- The moving half of the elbow in a drone's two-tube sonar boom; it carries the lower tube.
- Datum: the pivot's axis. Angles start from the lower tube's direction and turn toward the tube's side of the pivot.
- The tube is carbon, 16 outside and 14 inside, with its axis 7 off the pivot.
- Two bushes, 6 inside and 8 outside, go 5 deep into the sides; their flanges are 1 thick.
- The fork's cheeks are 22.6 apart.
- A 5 mm steel pin through both cheeks, 10.5 from the pivot, must end the travel: at 75.7° shut and at 247.7° open.
- A 4 mm cable comes from the fork, passes the elbow and enters the tube. It must not be pinched at any angle.
- Sideways load 10 N, 810 from the pivot. Under water or in spray. 40 a year.

Pivot, stop, tube socket and cable way all lie within 75 mm of the pivot's axis, which suits a sintered PA12 piece. Only the bushes' seat is reamed, to 8 mm in a jig.

The link is a 20 mm wide tongue with an eye of 15.5 mm radius. With the flanges it leaves 0.6 mm between the cheeks. A curved slot 5.4 mm wide guides the pin over 172° and stops it at both ends; 2.3 mm of nylon remains outside the slot, on either side of the cable's groove.

The cable lies in a 6 mm wide groove round the hub and enters the tube through a 7.5 mm passage. It wraps and unwraps instead of being kinked. The groove is open to the slot, so the cable needs enough slack to stay outside the pin; that is to be tested.

The tube sits 40 mm deep in a 24 mm socket, bonded and held by two M3 cross bolts. Between the cheeks the socket's sides are cut to 21.6 mm across, which clears the cheeks by 0.5 mm a side.

The part in CadQuery (millimetres):

```python
"""Elbow link."""

import math
import cadquery as cq

CLEAR = {2.2: 2.6, 2.5: 2.9, 2.9: 3.3, 3: 3.4, 4: 4.5, 5: 5.5}
NUT_POCKET = 5.7  # across the flats, for M3
SIDES = (1, -1)
BOOM_TUBE = 16
LOWER_LIFT = 7
ELBOW_SET = -5.7
ELBOW_SWING = 172
BUSH_OD = 8
STOP_D = 5
STOP_R = 10.5
STOP_SLOT = 5.4
ELBOW_STOP = 70
BOLT_GRIP = 20
LINK_BOLTS = (43, 59)
LINK_SOCKET = (30, 70)
LINK_W = 20
ELBOW_R = 15.5


def polar(r, degrees, centre=(0, 0)):
    return centre[0] + r * math.cos(math.radians(degrees)), centre[1] + r * math.sin(math.radians(degrees))


def tangent(point, r, side):
    """Where a line from point touches the circle; side 1 is counter-clockwise from the point."""
    x, y = point
    return polar(r, math.degrees(math.atan2(y, x) + side * math.acos(r / math.hypot(x, y))))


def curved_slot(r, width, start, sweep, depth):
    """A slot along an arc round the elbow axis, depth wide about the middle of the link."""
    end = start + sweep
    middle = start + sweep / 2
    inner, outer = r - width / 2, r + width / 2
    return (
        cq.Workplane("YZ")
        .moveTo(*polar(outer, start))
        .threePointArc(polar(outer, middle), polar(outer, end))
        .threePointArc(polar(width / 2, end + 90, polar(r, end)), polar(inner, end))
        .threePointArc(polar(inner, middle), polar(inner, start))
        .threePointArc(polar(width / 2, start - 90, polar(r, start)), polar(outer, start))
        .close()
        .extrude(depth / 2, both=True)
    )


def stop_slot(start, sweep, depth, r=STOP_R, pin=STOP_D, width=STOP_SLOT):
    """The slot whose ends meet a pin at start and at start + sweep."""
    slack = math.degrees((width - pin) / 2 / r)
    return curved_slot(r, width, start + slack, sweep - 2 * slack, depth)


def cross_bolt_holes(points, z):
    """For M3 bolts along z through a boom tube, with the seats of their heads and nuts."""
    shanks = cq.Workplane("XY", origin=(0, 0, z)).pushPoints(points).circle(CLEAR[3] / 2).extrude(20, both=True)
    heads = (
        cq.Workplane("XY", origin=(0, 0, z + BOLT_GRIP / 2))
        .pushPoints(points)
        .circle(6.4 / 2)
        .extrude(22 - BOLT_GRIP / 2)
    )
    nuts = (
        cq.Workplane("XY", origin=(0, 0, z - 22))
        .pushPoints(points)
        .polygon(6, 2 * NUT_POCKET / math.sqrt(3))
        .extrude(22 - BOLT_GRIP / 2)
    )
    return shanks.union(heads).union(nuts)


(floor, mouth), z = LINK_SOCKET, LOWER_LIFT
low, high = (48, z - 11), (48, z + 11)

link = (
    cq.Workplane("YZ")
    .moveTo(*tangent(low, ELBOW_R, -1))
    .lineTo(*low)
    .lineTo(*high)
    .lineTo(*tangent(high, ELBOW_R, 1))
    .threePointArc((-ELBOW_R, 0), tangent(low, ELBOW_R, -1))
    .close()
    .extrude(LINK_W / 2, both=True)
)
link = link.union(cq.Workplane("ZX", origin=(0, floor - 4, z)).circle(24 / 2).extrude(mouth - floor + 4))

flat = LINK_W / 2 + 0.8
for s in SIDES:
    link = link.cut(cq.Workplane("XY").box(13 - flat, 58, 50).translate((s * (flat + 13) / 2, 29, 5)))

link = link.cut(stop_slot(ELBOW_STOP - ELBOW_SET, ELBOW_SWING, LINK_W + 2))
link = link.cut(cq.Workplane("YZ").circle(BUSH_OD / 2).extrude(LINK_W / 2, both=True))
link = link.cut(cq.Workplane("ZX", origin=(0, floor, z)).circle((BOOM_TUBE + 0.2) / 2).extrude(mouth - floor))
link = link.cut(curved_slot(14, 9, 85, 205, 6))  # the cable lies round the hub

start = cq.Vector(0, 0, -14)
run = cq.Vector(3, floor + 2, z - 1) - start
link = link.cut(cq.Workplane(cq.Plane(origin=start, normal=run)).circle(7.5 / 2).extrude(run.Length))

link = link.cut(cross_bolt_holes([(0, y) for y in LINK_BOLTS], z))

result = link
```
